In our dispenser a pawl rides down with a thumb slide, drops into a rack and pushes it down with 20 N. On the way back up it must slip over the teeth. Take the pivot's axis as datum.

The pivot is a 2 mm pin between cheeks 10.6 mm apart. The rack stands in front: tooth tips at 4.0 mm, pitch 0.5 mm, depth 0.35 mm, toothed width 5.6 mm, square faces upward and slopes below. Contact belongs 9.9 mm below the pivot. Before that the pawl slides on a cover plate whose surface is 2.7 mm in front of the pivot.

When the tip is nearly empty the plate sinks by about 1 mm. The pawl must then land on two ledges, 3.7 to 4.9 mm either side of centre, with their edge 2.6 mm in front and 11.1 mm below the resting pivot. Normally it passes them.

A 3 mm spring, 2.4 mm inside, pushes it forward 5.5 mm below the pivot. It stands against the slide's wall, 4.7 mm behind the pivot. 20,000 a year, greased.

Sharp edges a few tenths deep must survive sliding at every dose, so the pawl is 420 stainless steel, hardened to 50 HRC. Metal injection moulding forms the whole outline at once; grinding the crests afterwards gives the driving edges that moulding leaves round.

Three teeth, 3.8 mm wide, share the load. They bite 0.3 mm, so the pressure on the rack is 20/(3 × 3.8 × 0.3) = 5.8 MPa. That width leaves 0.9 mm to each side of the toothed strip. The undersides are square to push, and the upper sides slope so that the pawl climbs out on the return.

The teeth lie 4.3 mm in front of the pivot, so the rack's resistance turns the pawl further into mesh.

Ears 9.9 mm wide span both ledges. They sit 0.6 mm behind the crests, which lets them pass while the plate is up and catch when it has sunk. The hub is 10.3 mm long to keep the pawl square, and a small boss centres the spring. A tail above the pivot meets the slide's wall about 3° past mesh, so the spring can't swing the pawl further forward when no rack is there.

CAD program (FreeCAD, mm):

```python
"""Pawl. Drawn in mesh. It idles on the tooth cover, drops into the rack at the cover's end, and climbs back on its sloping beak. Its teeth share the load, and their crests are ground."""

import FreeCAD as App
import Part
from FreeCAD import Vector
from math import radians, tan

DRAFT = 0.6
CLOSE = 0.1
TWIN_X = 6.6
PITCH = 0.5
TOOTH = 0.35
CREST = 0.1
RACK_BACK = -11.4
PAWL_Y, PAWL_ARM, PAWL_W, PAWL_TEETH, BITE, PAWL_BACK, PAWL_SEAT, PAWL_TAIL, PIN_D = -7.5, 9.9, 3.8, 3, 0.3, -0.5, -5.5, (4.5, 3.9), 2
EAR_W = 9.9
EAR_SETBACK = 0.6
SLOPE = tan(radians(DRAFT))
BEAK_Y = RACK_BACK - CLOSE - BITE


def post(x, z, d, top, root):
    """A drafted round bar along y, of diameter d at y = top and wider toward y = root."""
    height = abs(root - top)
    return Part.makeCone(d / 2, d / 2 + height * SLOPE, height, Vector(x, top, z), Vector(0, root - top, 0))


def cross_hole(y, z, d, start=-20):
    return Part.makeCylinder(d / 2, 20 - start, Vector(start, y, z), Vector(1, 0, 0))


def across(points, width):
    """A side profile of (y, z) points, extruded evenly about x = 0."""
    corners = [Vector(-width / 2, y, z) for y, z in points]
    return Part.Face(Part.makePolygon(corners + corners[:1])).extrude(Vector(width, 0, 0))


stock = 0.0

y, z, back, land = BEAK_Y - PAWL_Y, -PAWL_ARM, (PITCH - CREST) / TOOTH, 0.06
flanks = [z - k * PITCH for k in range(PAWL_TEETH)]
teeth = [point for f in flanks for point in ((y - stock, f + land), (y - stock, f), (y + (PITCH - land) / back, f))]
ear = y + EAR_SETBACK

pawl = across([*teeth, (PAWL_BACK, flanks[-1] + 0.5), (PAWL_BACK, -1.5), (PAWL_TAIL[0], 2.2), PAWL_TAIL, (-1.8, 0.5), (y + 1.9, z + land + 1.9 * back)], PAWL_W)
pawl = pawl.fuse(across([(ear, z - 0.25), (PAWL_BACK - 0.4, z - 0.25), (PAWL_BACK - 0.4, z + 1.9), (y + 1.9, z + 1.9), (ear, z + 0.4)], EAR_W))  # the ears of the last-dose lock
hub = TWIN_X - 1.45
for side in (-1, 1):
    pawl = pawl.fuse(Part.makeCone(2.2, 2.2 - hub * SLOPE, hub, Vector(0, 0, 0), Vector(side, 0, 0)))
pawl = pawl.fuse(post(0, PAWL_SEAT, 2, PAWL_BACK + 1.2, PAWL_BACK)).removeSplitter()
pawl = pawl.cut(cross_hole(0, 0, PIN_D + 0.06)).removeSplitter()

result = pawl
Part.show(result)
```
